Each PCR plate is tracked by a printed barcode, 40 x 4 mm, that a scanner reads from the side. It goes on a clear plastic wall whose free flat area is 75 mm long, between two openings, and 7 mm high, between a flange and the foot of the plate stacked above. Gripper pads press on the same wall, so the code carrier must stay thin and not lift at its edges. Plates go from -20 °C storage to a cycler with a 105 °C lid. A million a year are applied by machine.

A clear wall gives bars no steady background, so the code needs a white carrier. Polyester film takes the print and the temperature range, and comes as adhesive roll stock that a steel-rule die cuts at this volume.

At 46 x 5 mm the label leaves 3 mm blank at each end of the code and 0.5 above and below. It also leaves 2 mm of the wall's height for placing error, and over 14 mm at each end. Corners of R0.5 give a gripper pad no sharp point to lift. Film and adhesive together are 0.1 mm thick, so the pads still bear almost flat on the wall.

CAD program (CadQuery, mm):

```python
"""Label."""

import cadquery as cq

LABEL_L, LABEL_W, LABEL_R = 46, 5, 0.5
LABEL_T = 0.1  # film and adhesive together

result = (
    cq.Workplane("XY")
    .rect(LABEL_L, LABEL_W)
    .extrude(LABEL_T)
    .edges("|Z")
    .fillet(LABEL_R)
)
```
